We need a plate that meets two buffers when a gantry's bridge or carriage overruns. Datum: midway between the buffers' axes, on the end edge of the moving plate that carries yours.

The buffers are 63 mm across, at 55 mm to each side, and push with 25 kN each. The edge behind you reaches from 17 mm below the datum to 3 mm above it, or slightly more on the carriage. It has two M8 threads, 12 mm either side and 7 mm below the datum. Rail bearing blocks end only 4 mm behind that edge, partly in line with the buffers, and must never be struck. Their rail runs on past the edge, its top 36 mm below the datum, and you must clear it.

Six go on each machine, 240 a year.

Without this plate the 63 mm buffers would meet a 20 mm edge and the rail blocks beside it. A flat slot shape, 176 x 66 mm, covers both buffer faces with 1.5 mm to spare all round. It reaches 33 mm below the datum and so clears the rail by 3 mm. It is laser-cut from 15 mm S235, drilled and painted.

The thickness comes from the half of each buffer that overhangs the edge: 12.5 kN about 10 mm beyond the support gives 55 MPa across a 63 mm width.

The buffers' line of force still falls inside the edge behind, so the carrying plate takes the thrust and the two M8 screws only hold the striker on. Their heads can stay proud. At 12 mm from the middle they sit in the gap between the buffers, about 5 mm clear of the rubber at rest, so I leave out counterbores. Whether a fully squeezed buffer swells onto them has to be tested.

CAD program (build123d, mm):

```python
"""Striker."""

from build123d import *

CLEAR = {4: 4.5, 6: 6.6, 8: 9, 10: 11, 12: 13.5, 16: 18, 20: 22}
STOP_PITCH = 110
STRIKER_W = 66
STRIKER_T = 15
STRIKER_SCREWS = [(-12, -7), (12, -7)]


def holes(points, d):
    """Through holes along z."""
    with Locations(*points):
        Hole(d / 2)


with BuildPart() as plate:
    with BuildSketch():
        SlotCenterToCenter(STOP_PITCH, STRIKER_W)
    extrude(amount=STRIKER_T)
    holes(STRIKER_SCREWS, CLEAR[8])

result = plate.part
```
